- Keeps fingers out of the fan of a ceiling filter unit, at the round air mouth in its roof.
- A 12 mm test finger must not pass. The spinning wheel's collar starts 27.5 mm below the roof's underside.
- Air: 0.27 m³/s drawn down through the mouth, with as little loss as possible.
- Datum: the mouth's centre, on the roof's underside.
- Roof above: mouth 300 mm in diameter; six 3.4 mm holes on a 160 mm radius, 60° apart.
- Inlet ring below: a flat rim, 344 mm outside, with the same six 3.4 mm holes. Ring and roof are joined through this part, and those holes must set the ring's position.
- Room: 350 mm in diameter, inside a row of rivet heads.
- Seen from above and wiped with isopropyl alcohol.
- Needed: 2,000 a year.

The finger sets the openings and the air sets the metal between them. I laser-cut a flat disc of 1 mm 304 with 11.5 mm square holes at a 13 mm pitch. A 12 mm finger can't enter, and the webs are 1.5 mm wide, more than the sheet's thickness.

The 384 holes add up to 384 x 0.0115² = 0.051 m², so the air passes at about 0.27/0.051 = 5.3 m/s.

The disc is 344 mm across, the same as the inlet ring's rim. The mesh stops inside the rivet circle, so the border is solid where roof and ring clamp it. The ring's six rivets hold the guard too, and it needs no fasteners of its own.

Its rivet holes are 4.5 mm, against 3.4 mm in roof and ring. The guard therefore has play round the rivets and can't push the ring off centre.

Stainless steel needs no paint that alcohol could attack. The cut edges are brushed.

CAD program (CadQuery, mm):

```python
"""Inlet guard. Its lower face is at z = 0; the roof's underside, the datum, is at z = T."""

from math import hypot
import cadquery as cq

T = 1
M4_HOLE = 4.5
RING_D = 344
RING_RIVET_R = 160
MESH_PITCH, MESH_HOLE, MESH_R = 13, 11.5, 143

cells = 2 * MESH_R // MESH_PITCH
steps = [(i - (cells - 1) / 2) * MESH_PITCH for i in range(cells)]
mesh = [(x, y) for x in steps for y in steps if hypot(x, y) < MESH_R]

result = (
    cq.Workplane("XY")
    .circle(RING_D / 2)
    .pushPoints(mesh)
    .rect(MESH_HOLE, MESH_HOLE)
    .polarArray(RING_RIVET_R, 30, 360, 6)
    .circle(M4_HOLE / 2)
    .extrude(T)
)
```
